Roof and side walls of a gas oven that reaches about 280 °C. x is from the centreline, y from the cooker's front, z from the floor.

- Inside: 430 wide, roof at z = 625.
- Front frame: its back face is at y = 36. Hinge brackets behind it start at x = ±230.
- Bottom plate: 430 wide, edges turned down from z = 289 to 275. Back plate: edges turned rearwards from y = 456 to 470.
- Two flues stand on the roof at x = ±105, y = 425; their openings are 58 x 20.6.
- Shelf guides: 4 mm wire hooks at y = 60 and 430 on each side, resting at z = 353 and 538. The upper ones are 14 tall, the lower ones straight pegs; all enter raised by 14. Front hooks press down with 65 N, rear ones up with 25 N.
- Door seal: two 3 mm studs at x = ±188, z = 634.
- Food acids, grease and wet cleaning.
- 60,000 a year.

Roof and both walls are one sheet, so no seam collects grease where the roof meets the side walls. It is 0.7 mm DC01 in enamelling grade, blanked from coil, folded and welded to its neighbours. It is enamelled after welding, to stand heat, acids and washing.

The walls run down to z = 275 and back to y = 470, so they lap the turned edges of the bottom and back by 14 mm for the welds. At the front, 14 mm laps turn outwards against the frame. They end at x = 229.7, just short of the hinge brackets.

The flue holes are 57 x 20 mm, a little inside the flues' openings, so no raw tube edge faces the oven.

Each guide hook has an upright slot 5.5 mm wide and 23 tall. That passes the hook when it is raised, and lets it drop behind the wall. The width leaves room for the enamel. Two 3.5 mm holes in the roof's lap are for the seal's studs. They have that room too: enamel narrows them to 3.2 mm, where 3.2 mm holes would end at 2.9, 0.1 less than the studs. The frame's designer is asked to make the holes in front of them 3.5 mm likewise.

The part in CadQuery (millimetres):

```python
"""Cavity wrapper."""

import cadquery as cq

SKIN = 0.7
PLATE = 1.0
PILOT = 3.2
ENAMEL_ROOM = 0.3  # by which the coat narrows a hole
WIDTH = 600
FRAME_Y = 35
LAP = 14
SIDE_Y0 = FRAME_Y + PLATE
VENT_PITCH = 70
OVEN_W = 430
OVEN_Z0 = 289
OVEN_Z1 = 625
OVEN_BACK = 456
FLUE = (60, 20)
FLUE_X = 1.5 * VENT_PITCH
FLUE_Y = 425
GUIDE_WIRE = 4
GUIDE_YS = (60, 430)
GUIDE_Z0 = 355
GUIDE_Z1 = 540
GUIDE_SLOT = (23, GUIDE_WIRE + ENAMEL_ROOM + 1.2)
SEAL_Z1 = 634
HOOK_X = 188


def block(start, end, bends, radius):
    """Box from corner to corner, rounded at the bends."""
    size = [b - a for a, b in zip(start, end)]
    return cq.Workplane("XY", origin=start).box(*size, centered=False).edges(bends).fillet(radius)


x, top, low = OVEN_W / 2 + SKIN, OVEN_Z1 + SKIN, OVEN_Z0 - LAP
front, back = SIDE_Y0 + 2, OVEN_BACK + LAP

# sheet over the sides and top of the oven
wrapper = block((-x, front, low), (x, back, top), "|Y and >Z", 2 * SKIN).cut(
    block((-x + SKIN, front, low), (x - SKIN, back, OVEN_Z1), "|Y and >Z", SKIN)
)

# laps behind the front frame, bent at an inside radius of SKIN
top_lap = block((3 - x, SIDE_Y0, OVEN_Z1), (x - 3, 60, top + LAP), "|X and <Y and <Z", 2 * SKIN).cut(
    block((3 - x, SIDE_Y0 + SKIN, top), (x - 3, 60, top + LAP), "|X and <Y and <Z", SKIN)
)
lap = block((x - SKIN, SIDE_Y0, low), (x + LAP, 60, top - 3), "|Z and <X and <Y", 2 * SKIN).cut(
    block((x, SIDE_Y0 + SKIN, low), (x + LAP, 60, top - 3), "|Z and <X and <Y", SKIN)
)
wrapper = wrapper.union(top_lap).union(lap).union(lap.mirror("YZ"))

flues = (
    cq.Workplane("XY", origin=(0, FLUE_Y, top))
    .rarray(2 * FLUE_X, 1, 2, 1)
    .rect(FLUE[0] - 3, FLUE[1])
    .extrude(-2)
    .edges("|Z")
    .fillet(2)
)
guide_slots = (
    cq.Workplane("YZ")
    .pushPoints([(y, z + (GUIDE_SLOT[0] - GUIDE_WIRE) / 2 - 0.1) for y in GUIDE_YS for z in (GUIDE_Z0, GUIDE_Z1)])
    .slot2D(*GUIDE_SLOT, angle=90)  # the guides hook in here
    .extrude(WIDTH, both=True)
)
pilots = (
    cq.Workplane("XZ", origin=(0, FRAME_Y, 0))
    .pushPoints([(HOOK_X, SEAL_Z1), (-HOOK_X, SEAL_Z1)])
    .circle((PILOT + ENAMEL_ROOM) / 2)  # for the door seal's studs
    .extrude(5, both=True)
)

result = wrapper.cut(flues).cut(guide_slots).cut(pilots)
```
